An air cylinder tilts a tool pot by 90° through this sliding block. Datum: the centre of the pot's tail roller with the pot level; x is the cylinder's push, y points away from the pots.

- Pot: hinge at x −25, y −24. Roller Ø18, between ears 25 mm apart; tilting takes it to x −49, rising to y 10.7 on the way. Lifting the heaviest tool to level takes 18.5 N m.
- Other level pots pass across x and y on a 312 mm radius. Their rollers must run freely through the block; their heels pass at y −9.
- Rod: M16 × 1.5, 32 mm long, at y 66, shoulder at x −119, with an 8 mm lock nut and ±4 mm of setting. It pushes 1,178 N, pulls 990 N and travels 49.7 mm.
- Guides, x −163 to −27: facing grooves from y 42 to 50.2, floors 48.2 mm apart, lips 34 mm apart.
- Greased monthly; 600 a year.

A fork open towards the pots lets rollers pass sideways, yet drives the one that stops in it both ways. Its groove slants by 20°. On the level pot the push then works on 24 + 25 × tan 20° = 33 mm instead of 24, which gives 39 N m for the 18.5 needed.

- **Groove:** 18.6 mm wide. Rollers on a 312 mm radius drop 0.23 mm over half the block's width, so the play is 0.35 mm on the inner flank and 0.25 on the outer. Cones at both sides lead them in. The floor lies 22 mm from the datum, as the roller needs 20.3.
- **Tips:** they end at y −8, 1 mm short of the heels.
- **Width:** 24 mm, to fit between the ears.
- **Wings:** 48 mm across and 80 mm long, so they stay inside the guides over the whole travel. They also take the slant's side thrust.
- **Rod thread:** 28 mm deep, for 16 to 24 mm of rod.

It is milled from C45 from both sides, and the fork is hardened against the rollers.

CAD program (OpenSCAD, mm):

```openscad
// Tilt block. Slide on the cylinder's rod; its groove takes the tail roller, and slants to give most leverage on the level pot. Origin on the roller.

$fn = 96;
eps = 0.01;

DRILL_POINT = tan(31) / 2;  // its height, in diameters
HINGE_R = 287;
HINGE_Y = 119;
TAIL_OUT = 25;  // the tail roller lies outside and behind the hinge
TAIL_BACK = 24;
TAIL_D = 18;
TILT_STROKE = 55;
CYLINDER_X = 101;
CYLINDER_Y = 209;
SLIDE_Y = 182;
ROD_SHOULDER = 37 + TILT_STROKE;
ROD_SETTING = 4;
ROD_NUT_H = 8;
FORK_IN = TAIL_D / 2 + 0.35;  // the flanks of the tilt block's groove, from the roller's centre
FORK_OUT = TAIL_D / 2 + 0.25;
FORK_TIP = -8;
FORK_SLANT = 20;
GUIDE_LIP = 3;
WING_HALF = 24;
WING_T = 8;
TILT_HALF = 12;
TAIL_R = HINGE_R + TAIL_OUT;
TAIL_Y = HINGE_Y + TAIL_BACK;
LEAD_IN = 2.5;  // at the mouth of the groove
LEAD_ANGLE = 30;

rear = CYLINDER_X + ROD_SHOULDER + ROD_SETTING + ROD_NUT_H - TAIL_R;
rod = CYLINDER_Y - TAIL_Y;
TILT_SOLE = SLIDE_Y + GUIDE_LIP + 0.1 - TAIL_Y;

function polar(r, angle, about = [0, 0]) = about + r * [cos(angle), sin(angle)];

// How far a slanted wall draws in over its height.
function lean(height, angle) = abs(height) * tan(angle);

// The arc of radius r that rounds corner p between its neighbours a and b.
function arc(a, p, b, r) =
    let (u = (a - p) / norm(a - p),
         v = (b - p) / norm(b - p),
         half = acos(u * v) / 2,
         centre = p + (u + v) / norm(u + v) * r / sin(half),
         from = p + u * r / tan(half) - centre,
         start = atan2(from[1], from[0]),
         turn = (180 - 2 * half) * sign(u[1] * v[0] - u[0] * v[1]),
         n = max(2, ceil($fn * abs(turn) / 360)))
    [for (i = [0 : n]) polar(r, start + turn * i / n, centre)];

// A polygon through corners [x, y] or [x, y, radius].
module outline(points) {
    n = len(points);
    xy = [for (p = points) [p[0], p[1]]];
    polygon([for (i = [0 : n - 1])
        each len(points[i]) > 2
            ? arc(xy[(i + n - 1) % n], xy[i], xy[(i + 1) % n], points[i][2])
            : [xy[i]]]);
}

// A blind thread, down from z = 0; the drill goes three pitches further.
module tap_hole(d, depth, pitch) {
    core = d - pitch;
    floor_z = -depth - 3 * pitch;
    rotate_extrude()
        polygon([[0, eps], [d / 2, eps], [d / 2, -depth], [core / 2, -depth],
                 [core / 2, floor_z], [0, floor_z - DRILL_POINT * core]]);
}

// A cone at the groove's mouth, which leads the passing rollers in.
module lead_in(d) {
    translate([0, 0, -LEAD_IN])
        cylinder(h = LEAD_IN + eps, r1 = d / 2, r2 = d / 2 + lean(LEAD_IN + eps, LEAD_ANGLE));
}

module tilt_block_outline() {
    groove_floor = 22;
    half = 19;
    top = TILT_SOLE + 14;
    mouth = -FORK_IN / cos(FORK_SLANT) - lean(FORK_TIP, FORK_SLANT);
    corners = [for (side = [-FORK_IN, FORK_OUT])
        concat(polar(groove_floor, 90 - FORK_SLANT, polar(side, -FORK_SLANT)), [6.5])];
    outline([
        [rear, TILT_SOLE],
        [-half, TILT_SOLE, 6.5],
        [-half, FORK_TIP, 2],
        [mouth, FORK_TIP, 1],
        each corners,
        [FORK_OUT, -lean(FORK_OUT, FORK_SLANT / 2), 5],
        [FORK_OUT, FORK_TIP, 1],
        [half, FORK_TIP, 2],
        [half + 6, 12, 20],
        [half, 30, 10],
        [half, top, 10],
        [rear + 52, top, 8],
        [rear + 40, rod + 14, 4],
        [rear, rod + 14]
    ]);
}

module tilt_block() {
    difference() {
        union() {
            translate([0, 0, -TILT_HALF])
                linear_extrude(2 * TILT_HALF)
                    tilt_block_outline();
            translate([rear, TILT_SOLE, -WING_HALF])
                cube([80, WING_T, 2 * WING_HALF]);
        }
        for (side = [0, 180])
            rotate([side, 0, 0])
                translate([0, 0, TILT_HALF])
                    lead_in(TAIL_D);
        translate([rear, rod, 0])
            rotate([0, -90, 0])
                tap_hole(16, 28, pitch = 1.5);  // rod end M16x1.5
    }
}

tilt_block();
```
